- Takes the pull of a cable conduit from a sheet panel on top of a robot arm down to the arm's rear wall.
- Datum: the arm's underside and the wall's inner face; x forward.
- Wall: flat 28 mm wide; two M4 screws come through at heights 12 and 30 and stand 4.5 mm proud.
- Panel, underside: two M4 screws at x 79, height 266, y ±36.5. Two more where it slopes down to the rear at 32°: x 36, height 245, y ±36.5.
- Between those last two hangs the conduit's nut, 36 across flats.
- A cover is lowered over the bracket. Inside it is round: at height 226, R59 about x 60. The panel lies in its opening and is 1 mm thinner, so what touches the panel keeps within the panel's edge: y ±42, narrowing from x 31 to ±33 at x 14.
- A circuit board, 56 × 56, stands upright at height 160 on four spacers with Ø4.2 shanks, 47 mm apart each way.
- Two M4 earth screws on bare metal.
- Pull: 20 N at the conduit's mouth, height 283.
- Yearly number: 1,200.

Four directions of face in one piece: laser cut steel sheet, bent four times, needs no tool of its own.

The thickness is 4 mm, so that every M4 screw finds a full thread in the sheet. Cold-rolled DC01 sheet ordinarily ends at 3 mm, so this one is ordered as hot-rolled, pickled DD11. The holes are tapped after bending, which keeps them in line with panel and wall.

The foot is 27 mm wide for the 28 mm flat. It is the weakest place: 20 N × 253 mm on the section beside the upper screw, 61 mm³, gives 83 MPa even if the panel's other supports carry nothing.

Higher up the strip steps forward and widens to 64 mm for the board. At the top it forks. The 44 mm gap clears the conduit nut's corners, 41.6 mm across, and each tine takes two panel screws.

Zinc plating protects it and still gives the earth screws a conducting face.

The part in OpenSCAD (millimetres):

```openscad
// Harness bracket: x runs up from the arm's underside, z forward from the wall's inner face.

$fn = 96;

TAIL_SCREWS = [12, 30];
TAIL_PAD = 57;
SLOPE_START = -12;
COVER_TOP = 268;
SLOPE = 32;
SHEET = 2;
PANEL_SCREW_Y = 36.5;
PANEL_SCREW_X = [-10, 40];
BRACKET = 4;
BRACKET_FOOT = 7;
BRACKET_KNEE = 58;
BRACKET_JOG = 20;
BRACKET_X = 44;
BRACKET_END = -32;
BRACKET_HALF = [13.5, 32, 41.5];
BRACKET_FORK = 22;
BRACKET_EARTH = [122, 9];
BRAKE_BOARD = [56, 56];
BRAKE_BOARD_LEVEL = 160;
BOARD_INSET = 4.5;
STANDOFF_D = 4.2;
TAP_D = 4;
CORNER_R = 3;

PANEL_CREST = -SHEET * tan(SLOPE / 2);  // the corner of the panel's underside
BRACKET_TOP = COVER_TOP - SHEET;
BRACKET_SET = TAIL_PAD - BRACKET_X;

// The underside as (x, z), with sharp corners, and the direction of each leg
BRACKET_PATH = [
    [BRACKET_FOOT, 0],
    [BRACKET_KNEE, 0],
    [BRACKET_KNEE + BRACKET_SET / tan(BRACKET_JOG), BRACKET_SET],
    [BRACKET_TOP - (BRACKET_X - SLOPE_START - PANEL_CREST) * tan(SLOPE), BRACKET_SET],
    [BRACKET_TOP, TAIL_PAD - SLOPE_START - PANEL_CREST],
    [BRACKET_TOP, TAIL_PAD - BRACKET_END]
];
HEADINGS = [0, BRACKET_JOG, 0, 90 - SLOPE, 90];

function leg_length(i) = norm(BRACKET_PATH[i + 1] - BRACKET_PATH[i]);

// Where each leg starts, measured along the underside
BRACKET_STARTS = [
    for (i = 0, x = BRACKET_FOOT; i < 5; x = x + leg_length(i), i = i + 1) x
];

function along(a) = [cos(a), sin(a)];
function across(a) = [-sin(a), cos(a)];

// Bend at corner i, at height h above the underside; the inner radius is the thickness
function bend(i, h) =
    let (
        a = HEADINGS[i - 1],
        turn = HEADINGS[i] - a,
        r = turn > 0 ? 2 * BRACKET : -BRACKET,
        centre = BRACKET_PATH[i] - r * tan(turn / 2) * along(a) + r * across(a),
        steps = ceil(abs(turn) * $fn / 360)
    )
    [for (k = [0 : steps]) centre - (r - h) * across(a + turn * k / steps)];

// The bent line at height h, running 1 past both ends
function bent_line(h) = concat(
    [BRACKET_PATH[0] - along(HEADINGS[0]) + h * across(HEADINGS[0])],
    [for (i = [1 : 4]) each bend(i, h)],
    [BRACKET_PATH[5] + along(HEADINGS[4]) + h * across(HEADINGS[4])]
);

function reversed(list) = [for (i = [len(list) - 1 : -1 : 0]) list[i]];

// A polygon from its half above the x axis, listed toward +x
module outline(half) {
    polygon(concat([for (p = half) [p.x, -p.y]], reversed(half)));
}

// Places children on the underside of leg i, x along it and z into the sheet
module on_leg(i) {
    translate([BRACKET_PATH[i].x, 0, BRACKET_PATH[i].y])
        rotate([0, -HEADINGS[i], 0])
            children();
}

function up(z) = BRACKET_STARTS[2] + z - BRACKET_PATH[2].x;

module harness_bracket_flat() {
    foot = BRACKET_HALF[0];
    leg = BRACKET_HALF[1];
    fork = BRACKET_HALF[2];
    end = BRACKET_STARTS[4] + leg_length(4);
    difference() {
        // inner and outer corners rounded alike
        offset(r = CORNER_R) offset(r = -2 * CORNER_R) offset(delta = CORNER_R)
            difference() {
                outline([
                    [BRACKET_FOOT, foot],
                    [up(100), foot],
                    [up(125), leg],
                    [BRACKET_STARTS[3] + 8, leg],
                    [BRACKET_STARTS[3] + 22, fork],
                    [end, fork]
                ]);
                translate([up(BRACKET_PATH[3].x - 25), -BRACKET_FORK])
                    square([200, 2 * BRACKET_FORK]);
            }
        for (x = [-1, 1], y = [-1, 1])
            translate([
                up(BRAKE_BOARD_LEVEL + x * (BRAKE_BOARD.x / 2 - BOARD_INSET)),
                y * (BRAKE_BOARD.y / 2 - BOARD_INSET)
            ])
                circle(d = STANDOFF_D);
    }
}

module bent_sheet() {
    rotate([90, 0, 0])
        linear_extrude(height = 100, center = true)
            polygon(concat(bent_line(0), reversed(bent_line(BRACKET))));
}

// The part of the flat outline that belongs to leg i, reaching a little into the bends
module leg_outline(i) {
    lap = 2;
    on_leg(i)
        translate([0, 0, -1])
            linear_extrude(height = BRACKET + 2)
                intersection() {
                    translate([-BRACKET_STARTS[i], 0]) harness_bracket_flat();
                    translate([-lap, -50]) square([leg_length(i) + 2 * lap, 100]);
                }
}

module tap(x, y) {
    translate([x, y, -1]) cylinder(d = TAP_D, h = BRACKET + 2);
}

// The bracket's M4 holes, drilled after bending
module bracket_taps() {
    for (x = TAIL_SCREWS)
        tap(x, 0);
    for (side = [-1, 1]) {
        translate([0, 0, BRACKET_SET])
            tap(BRACKET_EARTH.x, side * BRACKET_EARTH.y);
        on_leg(4)
            tap(PANEL_CREST - PANEL_SCREW_X[0], side * PANEL_SCREW_Y);
        on_leg(3)
            tap(leg_length(3) - PANEL_CREST - PANEL_SCREW_X[1], side * PANEL_SCREW_Y);
    }
}

difference() {
    intersection() {
        bent_sheet();
        union() {
            for (i = [0 : 4])
                leg_outline(i);
        }
    }
    bracket_taps();
}
```
